- 4,500 a year, for the larger joints of a robot arm.
- The part fixes a thin tube of 14 mm outside diameter to a joint's steel output flange, on the axis, so that the tube turns with the output. Wires leave the tube through it.
- Datum: the floor of the flange's coupling recess. Nothing of the hub or its screws may stand above it; only the grommet does, in the middle.
- The flange offers a pocket of 30.4 mm, 2.5 mm deep, with four M2.5 threads on a 23 mm circle, and behind it a through bore of 17 mm.
- The tube's end must lie 3 mm below the datum. A turning seal begins 10.4 mm below it.
- A rubber grommet for a 9 mm hole in a 1.6 mm panel holds the wires. Its inner lip is 11.4 mm across.
- Load: the drag of one seal and one bush, and the twist of the wires.

The loads are slight, so the hub is a small turned part in 6061-T6, with a disc for the screws and a sleeve for the tube.

The disc is 30 mm across and 2.5 mm thick, and so fills the pocket flush. Its four screws are countersunk to keep their heads under the datum. The sleeve, 16.96 mm across, centres the hub in the flange's bore.

The tube is bonded into a 14.1 mm bore. A shoulder 3 mm below the face sets its depth, so no jig is needed. The bond is 5.4 mm long, about 240 mm². The sleeve ends at 8.4 mm, 2 mm before the seal.

In front of the tube a 1.6 mm web is left, with a 9 mm eye: the panel that the grommet wants. Behind the web an 11.6 mm room, 1.4 mm deep, lets its lip open out before the tube begins.

CAD program (CadQuery, mm):

```python
"""Arm tube hub. z = 0 is the datum, and +z runs below it, into the flange."""

import cadquery as cq

PLAY = 0.02  # off the radius of a spigot
LEAD_IN = 0.4
CLEAR = 2.9  # for M2.5 screws

tube = 7  # wire tube, outside
grommet = (2.5, 4.5)  # its bore, and the hole that it sits in
TUBE_DISC = 2.5
TUBE_STOP = 3
TUBE_HUB = 8.4
GROMMET_LIP = 1.2
BOARD = 1.6


def tube_hub_section():
    """The tube is bonded in up to a shoulder; the grommet snaps into the web."""
    r, eye = tube, grommet[1]
    room = eye + GROMMET_LIP + 0.1
    rim = r + 8
    spigot = r + 1.5 - PLAY
    bore = r + 0.05
    return cq.Workplane("XZ").polyline([
        (eye, 0),
        (rim - 0.3, 0), (rim, 0.3),
        (rim, TUBE_DISC - LEAD_IN), (rim - LEAD_IN, TUBE_DISC),
        (spigot, TUBE_DISC),
        (spigot, TUBE_HUB - 0.3), (spigot - 0.3, TUBE_HUB),
        (bore + 0.3, TUBE_HUB), (bore, TUBE_HUB - 0.3),
        (bore, TUBE_STOP), (room, TUBE_STOP),
        (room, BOARD), (eye, BOARD),
    ]).close()


outline = tube_hub_section()

result = (
    outline.revolve(360, (0, 0, 0), (0, 1, 0))
    # screws and their heads
    .faces("<Z").workplane(origin=(0, 0, 0))
    .polarArray(tube + 4.5, 45, 360, 4)
    .cskHole(CLEAR, 5.6, 90)
)
```
